- Job: set the play of two taper roller bearings in a robot's elbow. The part lies between the housing's ear and the flange of a pivot pin; a thicker part moves the pin outward and loosens the bearings.
- Datum: the pivot's axis and the ear's flat face, 154 mm across.
- The pin's shank is 80 mm in diameter and passes through the part. Its flange is 144 mm across.
- Six M10 screws pass through on a 120 mm circle, at 0°, 60° and so on. Two M10 jacking screws in the flange, on the same circle at 90° and 270°, must reach the ear's face to draw the pin.
- Thickness needed: 1.00 to 1.55 mm, known only once the elbow has been measured.
- Load: clamping by the screws, about 40 kN each. The bearings' thrust pulls the flange away from the part.
- Indoors, oil mist.
- 300 a year.

The thickness is unknown until assembly, so the part has to be a blank that is finished to a measured size. I laser-cut it from 1.9 mm DC01 sheet and grind both faces. Even at 1.55 mm that leaves 0.35 mm to remove, enough to clean up both sides. It is drawn at 1 mm, the thinnest it can be.

The outside is 144 mm, the same as the flange, so the whole flange is supported. The 81 mm bore clears the shank by 0.5 mm all round.

There are twelve 11 mm holes on the 120 mm circle, 30° apart. Six take the screws, and the ones at 90° and 270° let the jacking screws through to the ear. With even spacing the part fits in any of twelve positions.

About 10,000 mm² of face remains. Six screws at 40 kN press it with 24 MPa, which soft sheet steel bears easily.

CAD program (CadQuery, mm):

```python
"""Elbow shim."""

import cadquery as cq

SHIM = 1  # the thinnest it can be; ground from a 1.9 mm blank to the size measured at the elbow
CLEAR = {4: 4.5, 5: 5.5, 6: 6.6, 8: 9, 10: 11, 12: 13.5, 16: 17.5, 24: 25}
RIGHT_EAR_BOLTS = 60

result = (
    cq.Workplane("XY")
    .circle(72)
    .circle(40.5)
    .polarArray(RIGHT_EAR_BOLTS, 0, 360, 12)
    .circle(CLEAR[10] / 2)
    .extrude(SHIM)
)
```
